- The running bore of a gas cylinder's piston.
- Piston: 124.4 mm across, with a guide band and two seals for a 125 mm bore. It slides back and forth all day, over up to 385 mm.
- Two lids hold the liner between flat seats 645 mm apart. Their spigots, 124.9 mm across, enter it by 18 mm at the top, with an O-ring, and by 30 mm at the bottom.
- Nitrogen at up to 45 bar fills the bore under the piston and the room outside the liner; above the piston there is plain air.
- The outer tube's bore is 202 mm, and the room between the two must hold at least 9 litres.
- Gas passes under the lower end through pockets in the lid.
- 150 a year are needed.

Above the piston the liner is squeezed from outside by 45 bar, with nothing inside to push back. A 7.5 mm wall takes that with 42 MPa of hoop stress, far from collapse, and the bore shrinks by only about 0.03 mm.

With an outside of 140 mm, 10.7 litres remain round it. A thicker wall would eat into that store of gas.

It is honed S355 cylinder tube, faced to 644.6 mm so that it is never clamped between the lids. The bore is hard-chromed against the wear of the seals. It has no ports or cross holes, because the gas goes under its end and the seals never pass an edge. Both mouths open at 20° over 5 mm to let seals and O-ring in.

CAD program (CadQuery, mm):

```python
"""Barrel liner."""

import math
import cadquery as cq

SEAL_LEAD, SEAL_SLOPE = 5, 20  # the lead-in of a tube that a seal enters: length and degrees
LINER_D = 140
LINER_BORE = 125
BARREL_TOP = -90
BARREL_END = -815
LID_SEAT = 40

LINER_PLAY = 0.2
LINER_LENGTH = BARREL_TOP - BARREL_END - 2 * (LID_SEAT + LINER_PLAY)
LINER_EDGE = 1.5

flare = SEAL_LEAD * math.tan(math.radians(SEAL_SLOPE))

# half section: chamfered outside, bore flared at both ends
liner = (
    cq.Workplane("XZ")
    .polyline([
        (LINER_D / 2 - LINER_EDGE, 0),
        (LINER_D / 2, LINER_EDGE),
        (LINER_D / 2, LINER_LENGTH - LINER_EDGE),
        (LINER_D / 2 - LINER_EDGE, LINER_LENGTH),
        (LINER_BORE / 2 + flare, LINER_LENGTH),
        (LINER_BORE / 2, LINER_LENGTH - SEAL_LEAD),
        (LINER_BORE / 2, SEAL_LEAD),
        (LINER_BORE / 2 + flare, 0),
    ])
    .close()
    .revolve(360, (0, 0, 0), (0, 1, 0))
)

result = liner
```
